- Carries a holding brake's torque from a floating friction disc to a motor shaft.
- Datum: shaft axis and the shaft shoulder that the hub rests on, z = 0, with z rearward.
- Shaft seat 25.012 mm; a circlip sits at z = 16. A 6 x 6 x 14 mm key is centred at z = 8, with its top 15 mm from the axis.
- Phenolic disc: twelve internal tooth spaces between about 21 and 24 mm in radius, made for 5.4 mm teeth. It lies from z = 8.6 to 17, slides by tenths of a millimetre, and arrives blind from the rear.
- Torque up to 29 N m, mostly static.
- Dry, with some brake dust, up to 120 °C.
- We need 20,000 a year.

Twelve external teeth and a keyway would take slow cutting from bar. Both run straight along the axis, so the hub is pressed and sintered with them, and only the bore and the end chamfer are cut afterwards.

The bore is finished to 25 mm JS6, a light press on the shaft that keeps the hub from rattling. The key takes the torque: about 29 / 0.0134 = 2,160 N on its straight flank, 8 mm long and 2.6 mm high, or some 105 MPa. That is the highest pressure in the part, so the powder grade must be chosen for it.

The keyway lies under a tooth, where 8.5 mm of metal remains above it. The teeth are 3 mm high with 0.6 mm corners, which suit the press tool and spare the softer disc. A 1 mm chamfer on the tooth tips at the rear leads the disc on. The 16 mm length fills the space between shoulder and circlip.

The model, in CadQuery:

```python
"""Brake hub."""

import cadquery as cq

KEY_W = 6
HUB_SEAT_R = 12.5
HUB_L = 16
HUB_LEAD = 1
SPLINES = 12
SPLINE_ROOT = 21
SPLINE_TIP = 24
SPLINE_W = 5.4
HUB_LEAD_CUT = [(SPLINE_TIP - HUB_LEAD, HUB_L), (SPLINE_TIP + 0.5, HUB_L - HUB_LEAD - 0.5)]


def swarf(outline, z):
    """What a turning cut takes away: all between its outline and the level z."""
    return (
        cq.Workplane("XZ")
        .polyline([*outline, (outline[-1][0], z), (outline[0][0], z)])
        .close()
        .revolve(360, (0, 0, 0), (0, 1, 0))
    )


spline = (
    cq.Workplane("XY")
    .box(2 * (SPLINE_TIP - SPLINE_ROOT), SPLINE_W, HUB_L, centered=(True, True, False))
    .edges("|Z")
    .fillet(0.6)
)
splines = cq.Workplane("XY").polarArray(SPLINE_ROOT, 0, 360, SPLINES).eachpoint(spline.val())

# keyway for a DIN 6885 key
keyway = (
    cq.Workplane("XY")
    .box(KEY_W + 0.02, HUB_SEAT_R + 3, HUB_L, centered=(True, False, False))
    .edges("|Z")
    .fillet(0.8)
)

hub = (
    cq.Workplane("XY")
    .circle(SPLINE_ROOT)
    .circle(HUB_SEAT_R)
    .extrude(HUB_L)
    .union(splines)
    .cut(keyway)
    .cut(swarf(HUB_LEAD_CUT, HUB_L + 1))
)

result = hub
```
